- Mounts a small servo motor behind the last reducer of a robot arm, inside the wrist.
- Reducer's rear face (the datum): a 60 mm recess as pilot, and four M4 threads on a 72 mm circle at 0° and 90°. Its input hub expects the shoulder of the motor's shaft 4 mm behind this face.
- Motor: 60 mm square flange, 50 mm pilot 3 mm high, four M5 screws on a 70 mm circle at 45°. The shaft's shoulder stands 6 mm ahead of the flange.
- Everything slides in through an 84 mm bore.
- Load: 1.2 kg of motor and about 2 N m; the shaft must run true to the hub.
- Far end of the arm, so every gram counts.
- 400 pieces a year.

The thickness comes straight from the neighbours: shoulder 4 mm behind the reducer, flange 6 mm behind the shoulder, so 10 mm.

I turn the piece from 6061-T6. It weighs about 95 g, where steel would be nearly 280. The 60 mm spigot and the 50 mm bore are cut in one chucking, because any offset between them goes straight into the motor's shaft. The outside is 83.6 mm and slides through the bore with 0.2 mm on each side.

The two screw circles are almost the same size, so they are turned 45° against each other. The M4 heads are sunk 4.5 mm, with 5.5 mm of metal under them. They lie just outside the flats of the motor's flange. The M5 threads go right through, which gives the motor's screws most of the 10 mm to hold in. Plain anodising, about 0.01 mm thick, finishes it, and the sizes of spigot and bore hold after it. A hard layer of 0.05 mm would add about 0.05 mm to the spigot's diameter, which has only 0.04 mm of play, and take as much off the bore.

The model, in OpenSCAD:

```openscad
// Motor adapter.

$fn = 192;

PLAY = 0.04;  // comes off every pilot
LEAD = 0.5;  // lead-in chamfer

SERVO_PILOT = 50;
SERVO_PCD = 70;
SERVO_SCREW = 5;
WAVE_BODY = 84;
ADAPTER_T = 10;
ADAPTER_PCD = 72;
ADAPTER_PILOT = 60;
SPIGOT = 2;

SCREW_CLEAR = 4.5;  // M4
SCREW_SINK = [8, 4.5];  // a counterbore's diameter and depth

eps = 0.01;

// Places children on a pitch circle.
module ring(pcd, count, start = 0) {
    for (k = [0 : count - 1])
        rotate([0, 0, start + 360 * k / count])
            translate([pcd / 2, 0, 0])
                children();
}

// A turned flange with a pilot spigot, its square outer corners chamfered.
module body() {
    bore = SERVO_PILOT / 2;
    pilot = (ADAPTER_PILOT - PLAY) / 2;
    outside = (WAVE_BODY - 0.4) / 2;

    rotate_extrude()
        polygon([
            [bore + LEAD, -SPIGOT],
            [pilot - LEAD, -SPIGOT],
            [pilot, -SPIGOT + LEAD],
            [pilot, 0],
            [outside - LEAD, 0],
            [outside, LEAD],
            [outside, ADAPTER_T - LEAD],
            [outside - LEAD, ADAPTER_T],
            [bore + LEAD, ADAPTER_T],
            [bore, ADAPTER_T - LEAD],
            [bore, -SPIGOT + LEAD]
        ]);
}

difference() {
    body();

    // adapter screws
    ring(ADAPTER_PCD, 4) {
        translate([0, 0, -eps])
            cylinder(d = SCREW_CLEAR, h = ADAPTER_T + 2 * eps);
        translate([0, 0, ADAPTER_T - SCREW_SINK[1]])
            cylinder(d = SCREW_SINK[0], h = SCREW_SINK[1] + eps);
    }

    // J6 motor screws
    ring(SERVO_PCD, 4, 45)
        translate([0, 0, -eps])
            cylinder(d = SERVO_SCREW, h = ADAPTER_T + 2 * eps);
}
```
